Guests take dishes from this tray while a robot stands at their table. Datum: the tray's middle, at the top of its supports; x rearward, mm.
- It must hold 5 kg, and a 190 mm plate must stand flat on it.
- Supports: two level strips, 134 long and 13 wide, centred at x 9, y ±177. They are of ABS, and the tray is cemented on them. They alone carry the tray, and its middle hangs free between.
- Upright metal struts stand at y ±188.
- The robot's skirt begins 145 behind the middle.
- Nothing may slide off when the robot brakes, and spills must stay on the tray.
- Wiped many times a day. No screws or joints on top.
- 200 a year.

One sheet without a joint is easiest to wipe, so the tray is vacuum-formed from white ABS and left unpainted: there is no coat to scratch. The router trims its edge.

It measures 368 × 266 mm, which leaves about 4 mm to each strut and 12 to the skirt. The well is 14.2 mm deep and holds back plates and spills. Its floor is about 214 × 316 mm, so the 190 mm plate stands flat. The walls lean out by 7 mm over their height, so the tray leaves the mould easily, and rounded inner edges leave no corner for dirt.

The flat rim is cemented on the supports. Underneath it is 14.6 mm wide, for strips of 13. The strips end 75 mm behind the tray's front edge, so a loose tray would tip when someone leans on that edge.

The wall is 3.8 mm. Taken as a plain plate spanning 354 mm, 50 N in the middle gives 4.4 N m and 6.9 MPa, which ABS carries easily for the minutes of a round.

CAD program (FreeCAD, mm):

```python
"""Lower tray. z = 0 is the top of its rim, 3.8 above the brief's datum."""

import math
import FreeCAD as App
import Part
from FreeCAD import Vector

LOWER_TRAY = (266, 368, -291, 831)
TRAY_WALL, TRAY_DEEP, TRAY_RIM, TRAY_R, TRAY_SLOPE = 3.8, 18, 14, 36, 7


def rounded_rectangle(depth, width, radius, z):
    x, y = depth / 2 - radius, width / 2 - radius
    corners = ((x, y, 0), (-x, y, 90), (-x, -y, 180), (x, -y, 270))
    arcs = [Part.makeCircle(radius, Vector(cx, cy, z), Vector(0, 0, 1), angle, angle + 90) for cx, cy, angle in corners]
    edges = []
    for i, arc in enumerate(arcs):
        edges.append(Part.makeLine(arcs[i - 1].Vertexes[-1].Point, arc.Vertexes[0].Point))
        edges.append(arc)
    return Part.Wire(edges)


def tray_levels(size, wall):
    """Outlines (depth, width, radius, z) of the well at its floor and at the rim; wall 0 is the top face."""
    depth, width = size[:2]
    lean = math.atan2(TRAY_SLOPE, TRAY_DEEP - TRAY_WALL)
    out = wall * math.tan(math.pi / 4 - lean / 2)
    return [(depth - 2 * (inset - out), width - 2 * (inset - out), TRAY_R - inset + out, z - wall) for inset, z in ((TRAY_RIM + TRAY_SLOPE + 3, TRAY_WALL - TRAY_DEEP), (TRAY_RIM + 3, 0))]


def well(size, wall):
    levels = tray_levels(size, wall)
    dish = Part.makeLoft([rounded_rectangle(*level) for level in levels], True, True)
    floor = levels[0][3]
    return dish.makeFillet(3 + wall, [e for e in dish.Edges if e.CenterOfMass.z < floor + 0.01])


size = LOWER_TRAY

dish = Part.Face(rounded_rectangle(*size[:2], TRAY_R, 0)).extrude(Vector(0, 0, -TRAY_WALL))
dish = dish.fuse(well(size, TRAY_WALL)).removeSplitter()
dish = dish.cut(well(size, 0))

top = max(dish.Faces, key=lambda f: f.CenterOfMass.z)
mouth = [w for w in top.Wires if not w.isSame(top.OuterWire)][0]
result = dish.makeFillet(TRAY_WALL, mouth.Edges)
Part.show(result)
```
